This leg of an outdoor folding chair runs from the front foot to the top of the back and leans 28° from upright. Measure along it from the crossing pivot, 244 mm above the floor. The pivot is an 8 mm sleeve; its 17 mm head and springs, 5.25 mm high in all, must stay below the outer face. A 28 x 15 stretcher, centred 166 below the pivot and 4 forward, reaches 19 past the inner face. A 12 mm rod reaches 13.5 past that face and slides from 146 to 307 above the pivot, pressing with up to 1,760 N at the lower end. The rod goes in last, from outside the other leg, and must come out the same way. From 370 up, the front edge turns 5° forward and carries slats 54, 40 and 40 wide, 21 apart, down from 265 farther up. They push back with 205 N, 394 above the rod's lower place. Yearly: 5,000 left-hand legs.

The leg is teak, which needs no coating, routed from 23 mm planed strip with the grain along it. It is 40 mm deep at the rod, where the back's push gives 81 Nm and about 14 MPa. The groove is 12.5 wide and 14 deep and lies on the neutral axis, so it hardly weakens the leg. Its lower round end is the rod's stop. The upper end is at 330, clear of the travel. A 12.5 mm hole through the 9 mm floor at the lower end lets the rod be driven out again, and is plugged.

The stretcher's mortise is 19 deep, which leaves 4 mm of wood outside, and a peg hole crosses it from the rear edge. The pivot's counterbore is 5.5 deep and hides the head. The upper part bends forward through 800 mm radii, routed rather than bent, and narrows to 30 mm at the top. Each slat gets a blind dowel hole and a screw hole from behind, so no fixing shows in front.

CAD program (FreeCAD, mm):

```python
"""Long leg left."""

from math import cos, radians, sin, tan

import FreeCAD as App
import Part
from FreeCAD import Vector

EDGE_R = 2  # eased edges
CORNER_R = 2.5  # eased corners
LEG_T = 23
LEG_W = 40
CROSS_Z = 244  # height of the crossing pivot
LONG_LEAN = 28  # brings the toes under the front of the seat
TOE_R = 3
KNEE_AT, KNEE_ANGLE, KNEE_R = 370, 5, 800  # above the groove the upright curves forward
UPRIGHT_L = 258  # above the knee
UPRIGHT_TOP_W = 30
UPRIGHT_R = 15  # rear corner of the top
GUIDE_AT = 146  # guide rod in the lower end of its groove
GROOVE_W = 12.5
GROOVE_DEPTH = 14
GROOVE_TO = 330  # upper end, beyond the rod's travel
STRETCHER_W, STRETCHER_T, STRETCHER_R = 28, 15, 3
FRONT_STRETCHER_AT = (-166, 4)
TENON_L = 19
TENON_PLAY = 0.2  # for the glue
SLAT_W = 40
TOP_SLAT_W = 54
BACK_TOP = 265  # upper edge of the top slat, above the knee
BACK_GAP = 21
FIXING_PITCH = 20  # from screw to dowel
DOWEL_D = 6
DOWEL_L = 25
DOWEL_IN_SLAT = 10.5
WOOD_SCREW_D, WOOD_SCREW_L, WOOD_SCREW_IN_SLAT = 3.5, 30, 11.5
SHANK_HOLE = 3.7
HEAD_HOLE = 8
PEG_AT = 8  # from the leg's inner face
PEG_L = 34
GLUE_ROOM = 1  # under the end of a dowel or peg
DRILL_POINT = 118
SLEEVE_D = 8
NUT_HEAD_D = 17
SLEEVE_HOLE = SLEEVE_D + 0.2
NUT_SINK_D = NUT_HEAD_D + 1
CROSS_SINK = 5.5
ROD_D = 12

KNEE = App.Placement(Vector(KNEE_AT, LEG_W / 2, 0), App.Rotation(Vector(0, 0, 1), KNEE_ANGLE))
GROOVE_FROM = GUIDE_AT - ROD_D / 2
PLUG_AT = Vector(GROOVE_FROM + GROOVE_W / 2, 0, 0)
BACK_EDGES = [BACK_TOP] + [BACK_TOP - TOP_SLAT_W - BACK_GAP - i * (SLAT_W + BACK_GAP) for i in range(2)]
SLAT_FIXINGS = [(SLAT_W - FIXING_PITCH) / 2, (SLAT_W + FIXING_PITCH) / 2]
TOP_FIXINGS = [TOP_SLAT_W - d for d in SLAT_FIXINGS]
BACK_FIXINGS = [TOP_FIXINGS, SLAT_FIXINGS, SLAT_FIXINGS]
DOWEL_DEPTH = DOWEL_L - DOWEL_IN_SLAT + GLUE_ROOM
HEAD_DEPTH = WOOD_SCREW_L - WOOD_SCREW_IN_SLAT  # of a screw's head under the slat
SINK_DEPTH = HEAD_DEPTH + HEAD_HOLE / 2 - WOOD_SCREW_D  # where its 90 degree seat begins
BACK_LAND = KNEE * App.Placement(Vector(0, 0, LEG_T / 2), App.Rotation(Vector(1, 0, 0), -90))
BACK_SCREWS, BACK_DOWELS = ([edge - d for edge, d in zip(BACK_EDGES, row)] for row in zip(*BACK_FIXINGS))


def rounded_outline(points, radii):
    arcs = []
    for before, corner, after, r in zip(points[-1:] + points[:-1], points, points[1:] + points[:1], radii):
        u, v = (before - corner).normalize(), (after - corner).normalize()
        half = u.getAngle(v) / 2
        middle = corner + (u + v).normalize() * (r / sin(half) - r)
        arcs.append((corner + u * (r / tan(half)), middle, corner + v * (r / tan(half))))
    last = arcs[-1][-1]
    edges = []
    for start, middle, end in arcs:
        edges.append(Part.LineSegment(last, start).toShape())
        edges.append(Part.Arc(start, middle, end).toShape())
        last = end
    return Part.Face(Part.Wire(edges))


def eased_board(outline, thickness):
    """A board lying on z = 0, with the edges of both faces eased."""
    board = outline.extrude(Vector(0, 0, thickness))
    return board.makeFillet(EDGE_R, [e for e in board.Edges if e.BoundBox.ZLength < thickness / 2])


def drilled_hole(depth):
    """What the dowel drill takes out below z = 0."""
    r = DOWEL_D / 2
    point = r / tan(radians(DRILL_POINT / 2))
    bore = Part.makeCylinder(r, depth + r, Vector(0, 0, -depth))
    return bore.fuse(Part.makeCone(0, r, point, Vector(0, 0, -depth - point)))


def screw_hole():
    """Through a member from its far edge: a counterbore, the seat of the head, and the shank's hole up to the slat on z = 0."""
    head, shank = HEAD_HOLE / 2, SHANK_HOLE / 2
    seat = head - shank
    counterbore = Part.makeCylinder(head, 2 * LEG_W - SINK_DEPTH, Vector(0, 0, -2 * LEG_W))
    return counterbore.multiFuse([
        Part.makeCone(head, shank, seat, Vector(0, 0, -SINK_DEPTH)),
        Part.makeCylinder(shank, SINK_DEPTH - seat, Vector(0, 0, seat - SINK_DEPTH)),
    ])


def on_back_land(hole, along):
    """Set a hole into the edge that carries the back slats, at a distance above the knee."""
    hole.Placement = BACK_LAND * App.Placement(Vector(along, 0, 0), App.Rotation())
    return hole


def mortise():
    w, t = STRETCHER_W + TENON_PLAY, STRETCHER_T + TENON_PLAY
    box = Part.makeBox(w, t, TENON_L, Vector(-w / 2, -t / 2, 0))
    return box.makeFillet(STRETCHER_R, [e for e in box.Edges if e.BoundBox.ZLength > TENON_L / 2])


def foot_corners(lean):
    """Where the front and rear edges of a leaning leg meet the floor."""
    return [
        Vector(-CROSS_Z / cos(radians(lean)) - y * tan(radians(lean)), y, 0)
        for y in (LEG_W / 2, -LEG_W / 2)
    ]


def long_leg_outline():
    top = [KNEE.multVec(Vector(UPRIGHT_L, y, 0)) for y in (-UPRIGHT_TOP_W, 0)]
    return rounded_outline(
        [*foot_corners(LONG_LEAN), Vector(KNEE_AT, -LEG_W / 2, 0), *top, KNEE.Base],
        [TOE_R, TOE_R, KNEE_R, UPRIGHT_R, CORNER_R, KNEE_R],
    )


def slot(start, end, width, depth):
    """A round-ended slot along the x axis, upwards from z = 0."""
    r = width / 2
    a, b = Vector(start + r, -r, 0), Vector(end - r, -r, 0)
    c, d = Vector(end - r, r, 0), Vector(start + r, r, 0)
    outline = Part.Wire([
        Part.LineSegment(a, b).toShape(),
        Part.Arc(b, Vector(end, 0, 0), c).toShape(),
        Part.LineSegment(c, d).toShape(),
        Part.Arc(d, Vector(start, 0, 0), a).toShape(),
    ])
    return Part.Face(outline).extrude(Vector(0, 0, depth))


groove = slot(GROOVE_FROM, GROOVE_TO, GROOVE_W, GROOVE_DEPTH)
plug_hole = Part.makeCylinder(GROOVE_W / 2, LEG_T, PLUG_AT)
dowel_holes = [on_back_land(drilled_hole(DOWEL_DEPTH), x) for x in BACK_DOWELS]
screw_holes = [on_back_land(screw_hole(), x) for x in BACK_SCREWS]
peg_hole = (
    drilled_hole(PEG_L + GLUE_ROOM)
    .rotated(Vector(0, 0, 0), Vector(1, 0, 0), 90)  # from behind
    .translated(Vector(FRONT_STRETCHER_AT[0], -LEG_W / 2, PEG_AT))
)

leg = eased_board(long_leg_outline(), LEG_T)
for hole in [
    groove,
    plug_hole,
    mortise().translated(Vector(*FRONT_STRETCHER_AT, 0)),
    Part.makeCylinder(SLEEVE_HOLE / 2, LEG_T),
    Part.makeCylinder(NUT_SINK_D / 2, CROSS_SINK, Vector(0, 0, LEG_T - CROSS_SINK)),
    *dowel_holes,
    *screw_holes,
    peg_hole,
]:
    leg = leg.cut(hole)

# The leg is drawn for the right side, with the inner face on z = 0, and mirrored for the left.
result = leg.mirror(Vector(0, 0, 0), Vector(0, 0, 1))
Part.show(result)
```
